Four of these posts carry a mower's floating outer cover, each between a coil spring and a rubber socket. Above the lid's face, the spring (13.1 mm outside, 9.1 mm bore) ends at z 28 and is bonded to the post; the socket holds a 10 mm ball centred at z 43 and has a throat of 8 mm. A rubber boot with a 16 mm bore must be gripped between z 27 and z 30.5. In a bump the ball is pushed sideways with 14 N, and it takes a 120 N pull when the cover is removed. Yearly need: 80,000.

The ball must snap in and out of rubber many times, so it needs a smooth, tough surface. PA6, injection moulded, gives that without machining.

From the foot up the post has a spigot 9 mm across and 5 mm long for the spring's bore, a collar on which the spring ends, a neck and the ball. The collar is 17 mm across, so the boot's 16 mm bore stretches over it and seals.

The neck is 6.4 mm thick, which leaves 0.8 mm on each side in the socket's throat for tilting. A bore of about 4 mm runs up from the foot into the ball, because a solid 10 mm ball would sink as it cools.

At the neck's root a bump gives 14 × 11 = 154 Nmm, or about 7 MPa. The 120 N pull gives about 6 MPa. Both are small for nylon, even when it is damp.

CAD program (FreeCAD, mm):

```python
"""Ball post."""

import math
import FreeCAD as App
import Part
from FreeCAD import Vector

MOUNT_BALL = 43


def tan(degrees):
    return math.tan(math.radians(degrees))


def turned(*profile):
    """A solid of revolution about Z through (radius, height) points."""
    points = [Vector(r, 0, z) for r, z in profile]
    face = Part.Face(Part.makePolygon(points + points[:1]))
    return face.revolve(Vector(0, 0, 0), Vector(0, 0, 1), 360)


def peg(d, z0, z1, draft=0.0):
    """A round post or hole, d across at z0, that narrows toward z1 by the draft."""
    return turned((0, z0), (d / 2, z0), (d / 2 - abs(z1 - z0) * tan(draft), z1), (0, z1))


BEND_SPRING = (8, 28)
SPIGOT_R = 4.5
SPIGOT = 5

collar, tip = BEND_SPRING[1], BEND_SPRING[1] - SPIGOT
post = turned(
    (0, tip),
    (4, tip),
    (SPIGOT_R - 0.05, tip + 0.5),
    (SPIGOT_R, collar),
    (8.5, collar + 0.1),
    (8.5, collar + 2.6),
    (4, collar + 3),
    (3.2, collar + 4),
    (3.2, MOUNT_BALL),
    (0, MOUNT_BALL),
)
ball = Part.makeSphere(5, Vector(0, 0, MOUNT_BALL))
post = post.fuse(ball).removeSplitter()

result = post.cut(peg(4.4, tip, MOUNT_BALL + 2, 0.8))
Part.show(result)
```
